Three planet gears at the fast end of a gearbox sit on plain pins, with nothing to stop them sliding off to the rear. This part stops them. Take the gear axis and the rear face of the fixed ring gear as datum. The planets' end hubs are 11 mm across, centred 18 mm from the axis, and stop 0.15 mm short of that face while circling at 600 rpm. A pinion 21.6 mm over its teeth passes through the middle and must be able to come out rearwards. Around it is a 64 mm bore with a keyway 4 mm wide, reaching 33.8 mm from the axis. A cover's spigot begins 0.9 mm behind the datum. The part runs in grease, must not be dragged round, and sees only light rubbing; 5,000 a year.

With 0.9 mm of depth and only light rubbing, a flat washer is enough. It is blanked and pierced from 0.61 mm hard spring-steel strip in one stroke of a compound die, and needs no heat treatment afterwards.

The 24 mm hole clears the pinion by 1.2 mm all round. It also stays inside the hubs' inner edge, which comes to 18 - 5.5 = 12.5 mm from the axis, so each hub always has its whole face on steel.

The outside is 63.6 mm, a loose drop into the 64 mm bore. One tab, 3.6 mm wide and reaching 33.4 mm from the axis, lies in the keyway and stops the plate from turning. Its outer corners are rounded by 0.4 mm.

The model, in build123d:

```python
"""Input plate. Keeps the input planets on their pins; its tab lies in the housing's keyway."""

from build123d import *

PLATE_THICK = 0.61
INPUT_PLATE_D, INPUT_PLATE_BORE, INPUT_PLATE_TAB = 63.6, 24, (33.4, 3.6)

with BuildPart() as plate:
    with BuildSketch() as blank:
        Circle(INPUT_PLATE_D / 2)
        Rectangle(*INPUT_PLATE_TAB, align=(Align.MIN, Align.CENTER))
        fillet([v for v in blank.vertices() if v.X > INPUT_PLATE_D / 2 - 1], 0.4)
        Circle(INPUT_PLATE_BORE / 2, mode=Mode.SUBTRACT)
    extrude(amount=PLATE_THICK)

result = plate.part
```
